A fermenter's control tower has its water parts at the bottom. This part is the tower's floor and the lowest strip of its back. Positions are from the front left corner at bench level: right, back, up.

- Tower: 215 mm wide, 300 mm deep, about 15 kg. The floor's underside is 18 mm up.
- The front sheet fills the first 1.5 mm of depth. The side walls stand on the floor.
- A removable rear cover starts 104 mm up. Water and air connections must stay in place without it.
- M14 bulkhead fittings at the back: water 95 mm right, 80 up; air 180 right, 85 up.
- Heater: M4 screws at (130, 204) and (130, 260). Circulator: M4 at (155, 77) and (155, 133).
- Four M6 feet with 24 mm pads.
- Leaked water must run out below.
- 200 a year.

Floor and lower back are one piece of 1.5 mm 304, laser-cut and bent once with a 1.5 mm inside radius. The back strip rises to 103 mm, 1 mm short of the cover. It carries both bulkhead fittings in 14.3 mm holes, so the cover comes off without touching a hose.

The feet sit 14 mm from the sides, which keeps their 24 mm pads 2 mm inside the outline. If the tower rocks on two of them, each takes 15 × 9.81 / 2 = 74 N. Close to the upright walls, that hardly bends the sheet.

Feet, heater and circulator screw into press-in nuts, in holes of 8.7 and 5.4 mm. The nuts are hardened, since plain ones are too soft to press into 304. Four 6 mm holes, two near the front and two near the back, let a leak out on to the bench, where it is seen.

The outline's edges are broken by 0.3 mm.

CAD program (CadQuery, mm):

```python
"""Floor panel."""

import cadquery as cq

EDGE_BREAK = 0.3
WIDTH = 215
DEPTH = 300
BOTTOM = 18
SHEET = 1.5
BEND_R = 1.5
UPSTAND = 103
CLINCH_HOLE = {3: 4.2, 4: 5.4, 6: 8.7}
FEET = [(x, y) for x in (14, WIDTH - 14) for y in (16, DEPTH - 32)]
LEAK_HOLES, LEAK_HOLE = [(x, y) for x in (40, WIDTH - 40) for y in (50, DEPTH - 25)], 6  # a leak runs out under the cabinet
VALVE_AT = (95, 80)
AIR_AT = (180, 85)
BULKHEAD_M = 14
HEATER_AT, HEATER_SCREWS, CIRCULATOR_AT, CIRCULATOR_SCREWS = (130, 232), 56, (155, 105), 56
FRONT = cq.Workplane("XZ")
FLOOR = cq.Workplane("XY", origin=(0, 0, BOTTOM + SHEET))


def pair(at, dx=0, dy=0):
    return [(at[0] - dx / 2, at[1] - dy / 2), (at[0] + dx / 2, at[1] + dy / 2)]


FLOOR_FIXINGS = pair(HEATER_AT, dy=HEATER_SCREWS) + pair(CIRCULATOR_AT, dy=CIRCULATOR_SCREWS)
outer_r = BEND_R + SHEET

panel = (
    cq.Workplane("YZ")
    .moveTo(DEPTH, UPSTAND)
    .lineTo(DEPTH, BOTTOM + outer_r)
    .tangentArcPoint((DEPTH - outer_r, BOTTOM), relative=False)
    .lineTo(SHEET, BOTTOM)
    .lineTo(SHEET, BOTTOM + SHEET)
    .lineTo(DEPTH - outer_r, BOTTOM + SHEET)
    .tangentArcPoint((DEPTH - SHEET, BOTTOM + outer_r), relative=False)
    .lineTo(DEPTH - SHEET, UPSTAND)
    .close()
    .extrude(WIDTH)
)

# The edges of the outline broken, all but the short ones across the sheet
panel = (
    panel.faces("<X or >X or <Y or >Z")
    .edges()
    .filter(lambda e: abs(e.Length() - SHEET) > 0.001)
    .chamfer(EDGE_BREAK)
)

panel = (
    panel.copyWorkplane(FLOOR)
    .pushPoints(FEET)
    .hole(CLINCH_HOLE[6])
    .pushPoints(FLOOR_FIXINGS)
    .hole(CLINCH_HOLE[4])
    .pushPoints(LEAK_HOLES)
    .hole(LEAK_HOLE)
)
panel = panel.copyWorkplane(FRONT).pushPoints([VALVE_AT, AIR_AT]).hole(BULKHEAD_M + 0.3)

result = panel
```
